Please design the link between the forearm roll and the wrist bend of a therapy robot. Zero is where the two axes cross, at right angles: x along the roll axis toward the hand, y along the bend axis.

Roll joint: its output ring, 34 mm across, faces forward at x = −80, with six M3 threads on a 25 mm circle and a 3 mm dowel on the same circle, midway between two of them. The fixed part round it is 78 mm across and ends at x = −82.

Bend joint: a finished cartridge 58 mm across, with its front at y = −69. It slides in along the bend axis from behind; its board and posts reach y = +22. Six M3 screws on a 50 mm circle hold it from the front, and a 41 mm seal goes there too. The wrist turns in front of y = −76.5.

Cables pass from joint to joint, and a key must reach the roll joint's screws. Loads: 37 N m bending, 28 N m twist. 200 a year.

It is a hollow elbow with two precise seats. At 200 a year that is a sand casting in A356 over one core, milled from four sides. A chill helps the thick inside of the bend.

The root is 78 mm across, to match its neighbour, and stops 0.5 mm from it. A 34.04 mm pilot, 1.5 mm deep, centres it on the output ring, behind a 6 mm flange. Twist asks 28 / 0.0125 = 2.2 kN on the screw circle; six M3 of class 12.9 hold about 3.2 kN by friction.

The barrel is 68 mm across, with a 58.05 mm bore and a 7 mm lip in front for screws and seal. That leaves 5 mm of wall, about what casts well. Even where the bend is cut half open, 37 N m gives only about 37,000 / 3,000 = 12 MPa.

The back of the bend is cut away at y = 4, so the cartridge can enter. A notch 36 mm wide in the end lets a key reach the roll joint's screw heads, which span 30.5 mm. A separate cap closes both.

The model, in FreeCAD:

```python
"""Forearm."""

import math
import FreeCAD as App
import Part
from FreeCAD import Vector

FOREARM, WRIST_OFFSET = 260, 136
SEAM_GAP = 0.5
STOCK = 2
NOSE_L = 171
FOREARM_ROOT_D, FOREARM_D, FOREARM_FACE, FOREARM_BACK, FOREARM_CAP_X, DRIVER_GAP = 78, 72, 69, 4, -42, 36
WRIST_D = 68
SEAT_RELIEF = 1.5  # a link's bore is so much wider round the end shield's screw heads


class SMALL:
    od, lip, ring_w, pcd, n = 58, 7, 9, 50, 6
    m, out_d, pilot, out_pcd = 3, 34, 1.5, 25
    dowel, seal, flange, way = 3, (41, 4), 6, 14
    spline_w, cup_l = 6, 18.5
    front = (20, 32, 7)
    stack, winding = 8, 4
    out_z = lip + SEAM_GAP + pilot
    cup_z = -ring_w - 1
    spline_z = cup_z - cup_l
    motor_z = spline_z - spline_w
    front_z = motor_z - 2.5
    wall_z = front_z - front[2]
    stack_z = wall_z - 1 - winding
    shield_z = stack_z - stack - winding - 3.5
    relief_z = shield_z + 1


X, Y, Z = Vector(1, 0, 0), Vector(0, 1, 0), Vector(0, 0, 1)
ALONG_X = App.Rotation(Y, Z, X, "ZXY")
HOUSED = App.Placement(Vector(0, -FOREARM_FACE, 0), App.Rotation(-Z, X, -Y, "ZXY"))
DRIVEN = App.Placement(Vector(NOSE_L - FOREARM, 0, 0), ALONG_X)
CLEAR = {3: 3.4}
HEAD = {3: 5.5}


def circle_of(pcd, n, z, start=0):
    angles = [math.radians(start + 360 * k / n) for k in range(n)]
    return [Vector(pcd / 2 * math.cos(a), pcd / 2 * math.sin(a), z) for a in angles]


def broken(profile):
    """The corners of a profile of (diameter, z) or (diameter, z, chamfer), as (radius, z)."""
    points, out = [Vector(p[0] / 2, p[1], 0) for p in profile], []
    for k, p in enumerate(points):
        if len(profile[k]) > 2:
            for q in (points[k - 1], points[(k + 1) % len(points)]):
                out.append(p + (q - p).normalize() * profile[k][2])
        else:
            out.append(p)
    return [(p.x, p.y) for p in out]


def block(low, high):
    size = Vector(*high) - Vector(*low)
    return Part.makeBox(size.x, size.y, size.z, Vector(*low))


def spun(profile, place):
    points = [Vector(r, 0, z) for r, z in broken(profile)]
    half = Part.Face(Part.makePolygon(points + points[:1]))
    return half.revolve(Vector(0, 0, 0), Z, 360).transformed(place.toMatrix())


def lip_holes(J):
    holes = []
    for p in circle_of(J.pcd, J.n, J.lip):
        holes.append(Part.makeCylinder(CLEAR[J.m] / 2, J.lip, p, -Z))
        holes.append(Part.makeCylinder((HEAD[J.m] + 0.4) / 2, J.m + 0.5, p, -Z))
    return holes


def mount_holes(J):
    """In the link that is screwed to the output: its screws, and the dowel that clocks it."""
    screws = [Part.makeCylinder(CLEAR[J.m] / 2, J.flange, p, Z) for p in circle_of(J.out_pcd, J.n, J.out_z)]
    dowel = [Part.makeCylinder((J.dowel + 0.1) / 2, J.flange, p, Z) for p in circle_of(J.out_pcd, 1, J.out_z, 180 / J.n)]
    return screws + dowel


def mount_profile(J, reach):
    """In that link: the pilot over the output ring, the cable way, and the face for the screw heads."""
    heads, face = J.out_pcd + HEAD[J.m] + 2, J.lip + SEAM_GAP
    return [(0, face - 1), (J.out_d + 1.04, face - 1), (J.out_d + 1.04, face), (J.out_d + 0.04, face + 0.5),
            (J.out_d + 0.04, J.out_z), (J.way, J.out_z), (J.way, J.out_z + J.flange),
            (heads, J.out_z + J.flange), (heads, J.out_z + reach), (0, J.out_z + reach)]


def seat_profile(J, depth):
    """In a link that takes its cartridge from behind: the relief with its lead-in, the bore, and the seal's seat in the lip."""
    relief = [(J.od + SEAT_RELIEF, -depth), (J.od + SEAT_RELIEF, J.relief_z),
              (J.od + 1.05, J.relief_z), (J.od + 0.05, J.relief_z + 0.5)]
    return [(0, -depth), *relief, (J.od + 0.05, 0), (J.seal[0], 0), (J.seal[0], J.lip - 0.5),
            (J.seal[0] + 1, J.lip), (J.seal[0] + 1, J.lip + 1), (0, J.lip + 1)]


FOREARM_ROOT = NOSE_L + SMALL.lip + SEAM_GAP - FOREARM


def dome_ended(d, root_d, root):
    """A tapered tube along x from its root to a dome round the origin."""
    side = Part.BSplineCurve()
    side.interpolate(Points=[Vector(root, root_d / 2, 0), Vector(0, d / 2, 0)],
                     InitialTangent=Vector(1, 1.5 * (d - root_d) / -root / 2, 0).normalize(),
                     FinalTangent=Vector(1, 0, 0))
    dome = Part.makeCircle(d / 2, Vector(0, 0, 0), Z, 0, 90)
    axis = Part.makeLine(Vector(d / 2, 0, 0), Vector(root, 0, 0))
    end = Part.makeLine(Vector(root, 0, 0), Vector(root, root_d / 2, 0))
    half = Part.Face(Part.Wire([side.toShape(), dome, axis, end]))
    return half.revolve(Vector(0, 0, 0), X, 360)


def forearm_skin():
    tube = dome_ended(FOREARM_D, FOREARM_ROOT_D, FOREARM_ROOT - STOCK)
    length = FOREARM_FACE + SMALL.lip + STOCK
    wrist = Part.makeCylinder(WRIST_D / 2, length, Vector(0, -length, 0), Y)
    body = tube.fuse(wrist).removeSplitter()
    # The edges along which the two bodies meet
    seam = []
    for e in body.Edges:
        p = e.valueAt((e.FirstParameter + e.LastParameter) / 2)
        if abs(math.hypot(p.x, p.z) - WRIST_D / 2) < 0.01 and p.y > -FOREARM_ROOT_D / 2:
            seam.append(e)
    return body.makeFillet(12, seam)


def forearm_room():
    cored = SMALL.od - 2 * STOCK
    return spun([(0, FOREARM_ROOT + 9), (FOREARM_ROOT_D - 12, FOREARM_ROOT + 9, 4), (FOREARM_D - 10, -30),
                 (cored - 4, 0), (0, 0)], App.Placement(Vector(0, 0, 0), ALONG_X))


def forearm_opening():
    """What the cap takes of the forearm: the back of the bend, and the notch through which a key reaches the roll joint's screws."""
    back = block((FOREARM_CAP_X, FOREARM_BACK, -50), (50, 50, 50))
    notch = block((15, -DRIVER_GAP / 2, -DRIVER_GAP / 2), (50, FOREARM_BACK, DRIVER_GAP / 2))
    return back.fuse(notch)


def forearm_holes():
    return ([h.transformed(DRIVEN.toMatrix()) for h in mount_holes(SMALL)]
            + [h.transformed(HOUSED.toMatrix()) for h in lip_holes(SMALL)])


arm = forearm_skin()
arm = arm.common(block((FOREARM_ROOT, -FOREARM_FACE - SMALL.lip, -50), (50, 50, 50)))
arm = arm.cut(forearm_room()).cut(forearm_opening())
arm = arm.cut(spun(seat_profile(SMALL, 90), HOUSED))
arm = arm.cut(spun(mount_profile(SMALL, 12), DRIVEN))
for hole in forearm_holes():
    arm = arm.cut(hole)

result = arm.removeSplitter()
Part.show(result)
```
